A table-top antenna needs a low-cost foot, 30,000 a year, that carries the pivot unit of two rods and resists 0.76 N m sideways; the other pieces weigh 0.25 kg, and the foot stands on felt set in 1 mm from its edge, within 125 x 95 mm. The pivot axis runs front to rear, 47 mm above the underside, and the unit, 43 mm long with 50 mm hubs, stands on a seat 27 mm below that axis, where two 3.5 x 19 mm screws enter it by 9 mm from below, 14 mm left and right of centre. Along the axis from the middle, 12.8 mm sleeves slide between 20 and 29.5 mm at both ends, followed in front by a 12 x 3.6 mm screw head and behind by 12.5 mm springs and a nut from 32.7 to 39.7 mm, turned with a 10 mm socket that is 16 mm across its outside, while the rods swing down to level on both sides.

Mass is the function here, so the foot is cast iron, which gives the most weight for its price. At 113 x 85 mm it weighs about 1.26 kg. With the other pieces it resists 1.5 x 9.81 x 0.0555 = 0.82 N m.

Two ears form a fork that is open to the left and right for the rods. The fork is 45 mm wide at its floor, 2 mm more than the unit, and widens by 1.5° a side, so it can stay as cast. In its floor only a 12 mm wide ridge is milled, 20 mm above the underside, to set the axis height.

Both ears are drilled 13 mm in line for the sleeves, and the screw head sinks into the front hole. An 18 mm spot face in the rear ear lets the socket reach the nut. The foot screws sit in recesses 10 mm deep, which leaves 10 mm of iron under their heads. Outer edges are rounded by 8 mm and the casting is painted.

The model, in FreeCAD:

```python
"""Base."""

from math import radians, sin, tan

import FreeCAD as App
import Part
from FreeCAD import Vector

BASE_W = 113
BASE_D = 85  # heavy enough to stand against 0.8 N m
FACE_LEAN = 10  # front and rear faces
SHOULDER_W, SHOULDER_H, SHOULDER_R = 103, 12.5, 14
NECK_H, NECK_R = 16.5, 13
EAR_H, EAR_R, EAR_LEAN = 59.5, 18.5, 12
EDGE_R = 8
PIVOT_H, EAR_HOLE = 47, 13
FLOOR_H, FLOOR_R, FORK_DRAFT = 18, 3, 1.5  # the fork is left as cast
SEAT_H, SEAT_W = 20, 12  # milled ridge under the pivot unit
SPOT_D, SPOT_AT = 18, 32  # spot face in the rear ear, room for a socket on the nut
HUB_T = 11.5
BOSS_H = 1
WASHER_T = 2
CONTACT_T = 0.5
SPACER_T = 9
FOOT_SCREWS = [(-14, 0), (14, 0)]
FOOT_HOLE = 3.9
FOOT_SINK_D = 8
FOOT_SINK = 10
HUB_IN = SPACER_T / 2 + 2 * CONTACT_T
WASHER_AT = HUB_IN + HUB_T + BOSS_H
SLEEVE_AT = WASHER_AT + WASHER_T
JOURNAL_OUT, END_PLAY = 1.5, 1
JOURNAL_END = SLEEVE_AT + JOURNAL_OUT
FORK_W = 2 * (JOURNAL_END + END_PLAY)


def make_base_body():
    """The foot and its tower, before the fork is opened."""
    apex = EAR_H - EAR_R + EAR_R / sin(radians(EAR_LEAN))
    neck = (apex - NECK_H) * tan(radians(EAR_LEAN))
    side = [(BASE_W / 2, 0), (SHOULDER_W / 2, SHOULDER_H), (neck, NECK_H)]
    outline = [*side, (0, apex), *[(-x, z) for x, z in side[::-1]], side[0]]
    wire = Part.makePolygon([Vector(x, -BASE_D, z) for x, z in outline])
    front = Part.Face(wire).extrude(Vector(0, 2 * BASE_D, 0))
    for height, radius in ((apex, EAR_R), (NECK_H, NECK_R), (SHOULDER_H, SHOULDER_R)):
        corners = [
            e for e in front.Edges
            if abs(e.CenterOfMass.y) < 0.001 and abs(e.CenterOfMass.z - height) < 0.001
        ]
        front = front.makeFillet(radius, corners)

    top = BASE_D / 2 - 2 * EAR_H * tan(radians(FACE_LEAN))
    outline = [(-BASE_D / 2, 0), (BASE_D / 2, 0), (top, 2 * EAR_H), (-top, 2 * EAR_H), (-BASE_D / 2, 0)]
    wire = Part.makePolygon([Vector(-BASE_W, y, z) for y, z in outline])
    profile = Part.Face(wire).extrude(Vector(2 * BASE_W, 0, 0))

    body = front.common(profile)
    edges = [e for e in body.Edges if e.CenterOfMass.z > 1 and abs(e.CenterOfMass.y) > 1]
    return body.makeFillet(EDGE_R, edges)


def fork():
    """The gap between the ears; a ridge runs along its floor."""
    root, ridge = FORK_W / 2, SEAT_W / 2
    side = [(ridge, SEAT_H), (ridge + SEAT_H - FLOOR_H, FLOOR_H), (root, FLOOR_H),
            (root + EAR_H * tan(radians(FORK_DRAFT)), FLOOR_H + EAR_H)]
    outline = [*side, *[(-y, z) for y, z in side[::-1]], side[0]]
    wire = Part.makePolygon([Vector(-BASE_W, y, z) for y, z in outline])
    prism = Part.Face(wire).extrude(Vector(2 * BASE_W, 0, 0))
    corners = [
        e for e in prism.Edges
        if abs(e.CenterOfMass.x) < 0.001 and abs(e.CenterOfMass.z - FLOOR_H) < 0.001
    ]
    return prism.makeFillet(FLOOR_R, corners)


gap = fork()
pivot = Part.makeCylinder(EAR_HOLE / 2, BASE_D, Vector(0, -BASE_D / 2, PIVOT_H), Vector(0, 1, 0))
spot = Part.makeCylinder(SPOT_D / 2, BASE_D, Vector(0, SPOT_AT, PIVOT_H), Vector(0, 1, 0))

result = make_base_body().cut(gap).cut(pivot).cut(spot)
for x, y in FOOT_SCREWS:
    result = result.cut(Part.makeCylinder(FOOT_HOLE / 2, EAR_H, Vector(x, y, 0)))
    result = result.cut(Part.makeCylinder(FOOT_SINK_D / 2, FOOT_SINK, Vector(x, y, 0)))

Part.show(result)
```
